A row of eight valves is clamped to the front of a pump's case, and this part sets the valves' backs at the right distance. Datum: the middle of the row, on the valve axes, at the case's outer face; x along the row, y up, z forward.

- Valves: 24 mm wide, pitch 25.13, from y −12.5 to 13, backs at z 2.
- Drive shafts, 6 mm, pass at each valve's axis through 7 mm wall holes. Any drip along them must run outward.
- A drain groove in each valve's back, 2.5 mm wide and 1 mm deep, runs from the valve's axis to its −x side and falls at 30°.
- Two 3 mm pins per valve pass at (±7, −9) from its axis and do the locating.
- Four M3 clamp screws pass at x ±25.13 and ±75.4, y 0.
- The clamping cover's ends come back to z 6; its force must go through the valves.
- Case: x ±125, top at y 13.
- Acid media and bleach; 150 a year.

All eight valves must sit in one plane, so a single milled strip of 6061 backs the whole row, anodised against splashes. It is 206 × 25.5 mm and covers the valves' full height. The anodised film lasts only between about pH 4 and 9, and bleach lies above that, so spills must be rinsed off at once, and the strip taken off and rinsed after a valve has leaked.

The floor is 2 mm thick, which puts the valve backs where they belong. Cheeks 2.7 mm wide close the ends of the row and rise to 5.5 mm. They stop 0.5 mm short of the clamping cover, so the screws press on the valves alone. The nest between them is 200.5 mm long: seven pitches, one valve and 0.6 mm of play.

Shaft holes are 14 mm, twice the wall's 7 mm, to keep drips out. Each is a pocket that must spill into the valve's drain groove before it reaches the wall's hole at y −3.5. A 9 mm hole meets the groove only at y −3.24, 0.26 mm too high, and spills into the case. At 14 mm the way into the groove lies at y −4.5, 1 mm below the wall's hole, and 2.9 mm of metal is left beside the pin holes. The last 0.04 mL stays in the pocket until the strip is taken off and rinsed. Pin holes are 3.1 mm, because the pins locate the valves and the strip must not fight them. The nest and all holes are cut from the front, then the back is faced.

The model, in OpenSCAD:

```openscad
// Valve seat.

$fn = 96;
eps = 0.01;

CLEAR_3 = 3.4;
CASE_H = 292;
FOOT_H = 10;
TOP_Z = FOOT_H + CASE_H;
MODULE = 0.8;
TOOTH_PITCH = PI * MODULE;
CHANNELS = 8;
CHANNEL_PITCH = 10 * TOOTH_PITCH;  // ten teeth of the rack that turns all the drive shafts, so that all valves stand at one angle
ROW_Y = [for (i = [0 : CHANNELS - 1]) (i - (CHANNELS - 1) / 2) * CHANNEL_PITCH];
SYRINGE_X = 10;
VALVE_Z = 289;
VALVE_TOP = TOP_Z - VALVE_Z;
VALVE_BOTTOM = -12.5;
VALVE_W = 24;
PORT_AT = 8;
VALVE_X = SYRINGE_X - PORT_AT;
VALVE_PIN_SPOTS = [[-7, -9], [7, -9]];
VALVE_PINS = [for (y = ROW_Y, spot = VALVE_PIN_SPOTS) [y + spot[0], spot[1]]];
// the strip's length, and the room between its cheeks
BLOCK_L = 206;
NEST_L = 2 * ROW_Y[CHANNELS - 1] + VALVE_W + 0.6;
SEAT_T = 5.5;
RETAINER_SCREW_Y = [for (k = [-3, -1, 1, 3]) k * CHANNEL_PITCH];  // each between two valves
SEAT_PIN_HOLE = 3.1;
SEAT_SHAFT_HOLE = 14;  // so wide that drips leave by the valve's drain groove, below the wall's hole

module drilled(d, depth) {
    translate([0, 0, -depth - eps])
        cylinder(d = d, h = depth + 2 * eps);
}

module seat() {
    difference() {
        translate([-BLOCK_L / 2, VALVE_BOTTOM, 0])
            cube([BLOCK_L, VALVE_TOP - VALVE_BOTTOM, SEAT_T]);
        translate([-NEST_L / 2, VALVE_BOTTOM - eps, VALVE_X])
            cube([NEST_L, VALVE_TOP - VALVE_BOTTOM + 2 * eps, SEAT_T]);
        for (y = ROW_Y)
            translate([y, 0, VALVE_X])
                drilled(SEAT_SHAFT_HOLE, VALVE_X);
        for (pin = VALVE_PINS)
            translate([pin[0], pin[1], VALVE_X])
                drilled(SEAT_PIN_HOLE, VALVE_X);
        for (y = RETAINER_SCREW_Y)
            translate([y, 0, VALVE_X])
                drilled(CLEAR_3, VALVE_X);
    }
}

seat();
```
